The top of a weight tower needs a cover in two halves, front and back, joined at the tower's middle plane. We need 600 halves a year.

Measure x from the middle of the tower, y up from the cover's lower edge, and d outward from the middle plane. Below it stand two flat oval uprights, centred at x = ±350, each 50 mm wide and 150 mm deep; the cover should carry on their line. The top must come out between y = 182 and 202, to match the machines next to it.

Inside are two pulleys between steel cheeks of 62 mm radius, centred at y = 50, 305 and 45 mm to one side of the middle. Cheeks and bolts stay within d = 26. Behind the middle plane, two steel ears have their faces at d = 53, with M5 threads at x = ±150, y = 32. There are no ears in front: the front half is glued to the back one, and a fascia is glued over the middle of its face.

Nothing loads the cover but knocks and cleaning cloths. It is at eye level, so it must look tidy.

Each half is some 760 mm wide. At 600 a year an injection tool of that size would never pay, so I vacuum form it in ABS with a 3 mm wall. The shape is the same left and right, so one tool makes both halves.

A raised rim follows the uprights' line and arches over the top. It is 59 mm wide at the joint and 77 mm deep, slightly more than the uprights, so it caps them. The arch reaches y = 193.5.

At the upper corners the rim's centreline has a 95 mm radius. That leaves about 2 mm over the outer cheek.

Inside the arch a flat web lies at d = 56. In the back half its inner face rests on the ears at 53, and two 6 mm holes take the M5 screws. The front half has the same holes, which stay empty and hidden behind the fascia; the glued joint holds it.

The rim's sides have 3 degrees of draft, and its outer edges are rounded by 24 mm so the sheet doesn't thin there.

The model, in CadQuery:

```python
"""Hood half."""

from math import asin, cos, pi, radians, sin, tan
import cadquery as cq

HEAVY = 8
TOWER_HALF = 350
TOWER_TOP = 1340
BEAM_Z = TOWER_TOP + HEAVY
EAR_Y = 150
EAR_HOLE = 42
HOOD_Z, HOOD_WALL, HOOD_BEAD, HOOD_DEPTH, HOOD_WEB, HOOD_DRAFT = 1358, 3, 29.5, 77, 56, 3
ARCH_SIDE, ARCH_RISE, ARCH_CORNER = 24, 140, 95
HOOD_BORES = [(y, BEAM_Z + EAR_HOLE - HOOD_Z) for y in (-EAR_Y, EAR_Y)]


def arch(foot):
    """The line of the uprights, carried over the top, from y = foot to y = foot."""
    x = TOWER_HALF - ARCH_CORNER
    crown = (x * x + ARCH_RISE ** 2 - ARCH_CORNER ** 2) / (2 * (ARCH_RISE - ARCH_CORNER))
    turn = pi / 2 - asin(x / (crown - ARCH_CORNER))
    mid_x, mid_y = x + ARCH_CORNER * cos(turn / 2), ARCH_SIDE + ARCH_CORNER * sin(turn / 2)
    end_x, end_y = x + ARCH_CORNER * cos(turn), ARCH_SIDE + ARCH_CORNER * sin(turn)
    return (
        cq.Workplane("XY")
        .moveTo(TOWER_HALF, foot)
        .lineTo(TOWER_HALF, ARCH_SIDE)
        .threePointArc((mid_x, mid_y), (end_x, end_y))
        .threePointArc((0, ARCH_SIDE + ARCH_RISE), (-end_x, end_y))
        .threePointArc((-mid_x, mid_y), (-TOWER_HALF, ARCH_SIDE))
        .lineTo(-TOWER_HALF, foot)
    )


def hood_body(grow, foot):
    bead, depth = HOOD_BEAD + grow, HOOD_DEPTH + grow
    top = bead - depth * tan(radians(HOOD_DRAFT))
    profile = (
        cq.Sketch()
        .polygon([(bead, 0), (top, depth), (-top, depth), (-bead, 0), (bead, 0)])
        .vertices(">Y")
        .fillet(24 + grow)
    )
    rim = cq.Workplane("XZ", origin=(TOWER_HALF, foot, 0)).placeSketch(profile).sweep(arch(foot))
    web = arch(foot).close().extrude(HOOD_WEB + grow)
    return rim.union(web)


hood = (
    hood_body(0, 0)
    .cut(hood_body(-HOOD_WALL, -10))
    .copyWorkplane(cq.Workplane("XY", origin=(0, 0, HOOD_WEB)))
    .pushPoints(HOOD_BORES)
    .hole(6, HOOD_WALL + 1)
)

result = hood
```
